This is the connector side of a small robot's box: a 200 mm long, 80 mm high wall through which power, stop switch and data reach the inside. X runs from the wall's middle toward the box's closed end, Z up from its lower edge.

- Floor and lid are 4 mm thick, with fingers 19.9 mm wide at X -80, -40, 0, 40 and 80.
- The end wall at +X is 4 mm thick, with fingers of the same width at Z 20 and 60.
- Barrel socket at X -45, Z 45: M12 neck, 14 mm long, with two flats 11 mm apart that must stop it turning.
- Toggle switch at X -15, Z 45: M6 bush, 9 mm long, with a 2 mm nut.
- USB socket inside, at X 36, Z 23. A plug with a grip up to 12 mm across must reach it.
- The lid must lift off by hand; the other joints are permanent.
- Indoor use, one wall a year.

Every feature here runs straight through the sheet, so one laser cut makes the whole part, and a single piece costs no tooling. The material is 4 mm plywood, to match the fingers it meets. It also suits the switch: 4 mm of panel and 2 mm of nut use 6 of the bush's 9 mm.

The notches are 20.1 mm wide and 4 mm deep. That gives a finger 0.2 mm of play, enough for glue below and for a lid that lifts out above. The notches at the open end stay empty.

The barrel socket's hole is 12.3 mm round with flats 11.3 mm apart, so the neck can't turn when its nut is tightened. The switch gets a plain 6.3 mm hole. The USB opening is 14 mm square with 2 mm corners, which leaves 1 mm round the plug's grip.

CAD program (CadQuery, mm):

```python
"""Back wall, drawn flat as seen from inside the box. X is the brief's X; Y runs up from mid-height, so the brief's Z is Y + 40. The outer face lies at Z 0."""

import cadquery as cq

BOX_L = 200
BOX_H = 80
PLY = 4
FINGER = 20
FINGER_PLAY = 0.1  # every notch is cut so much wider, which leaves a finger 0.2 of play for the glue
LONG_TABS = [k * 2 * FINGER for k in range(-2, 3)]  # fingers of lid and floor in the long walls
UPRIGHT_TABS = [-FINGER, FINGER]  # fingers of the end wall in the long walls
CONTROLLER_AT = (20, 36)
NANO_X = 16  # the Arduino Nano's USB socket faces the back wall
USB_WINDOW, USB_Z = (14, 14), 23
SWITCH_X, JACK_X, PANEL_Z = -15, -45, 45
PANEL_PLAY = 0.3
TOGGLE_SWITCH_D = 6  # bush thread, major diameter
DC_PANEL_SOCKET_NECK = 12  # major diameter of the neck's thread
DC_PANEL_SOCKET_FLATS = 11  # across the neck's two flats


def slots(tabs):
    """Middle and width of each notch that takes a finger."""
    return [(tab, FINGER) for tab in tabs]


def panel_outline(length, width, along, across):
    outline = cq.Sketch().rect(length, width)
    for middle, size in along:
        outline.push([(middle, -width / 2), (middle, width / 2)])
        outline.rect(size + FINGER_PLAY, 2 * PLY, mode="s").reset()
    for middle, size in across:
        outline.push([(-length / 2, middle), (length / 2, middle)])
        outline.rect(2 * PLY, size + FINGER_PLAY, mode="s").reset()
    return outline


wall = (
    cq.Workplane("XY")
    .placeSketch(panel_outline(BOX_L, BOX_H, slots(LONG_TABS), slots(UPRIGHT_TABS)))
    .extrude(PLY)
)

# openings for switch, barrel socket and USB plug
socket = (
    cq.Workplane("XY")
    .center(JACK_X, PANEL_Z - BOX_H / 2)
    .circle((DC_PANEL_SOCKET_NECK + PANEL_PLAY) / 2)
    .extrude(PLY)
    .intersect(
        cq.Workplane("XY")
        .center(JACK_X, PANEL_Z - BOX_H / 2)
        .rect(2 * DC_PANEL_SOCKET_NECK, DC_PANEL_SOCKET_FLATS + PANEL_PLAY)
        .extrude(PLY)
    )
)
switch = (
    cq.Workplane("XY")
    .center(SWITCH_X, PANEL_Z - BOX_H / 2)
    .circle((TOGGLE_SWITCH_D + PANEL_PLAY) / 2)
    .extrude(PLY)
)
usb = (
    cq.Workplane("XY")
    .center(CONTROLLER_AT[0] + NANO_X, USB_Z - BOX_H / 2)
    .rect(*USB_WINDOW)
    .extrude(PLY)
    .edges("|Z")
    .fillet(PLY / 2)
)

result = wall.cut(socket).cut(switch).cut(usb)
```
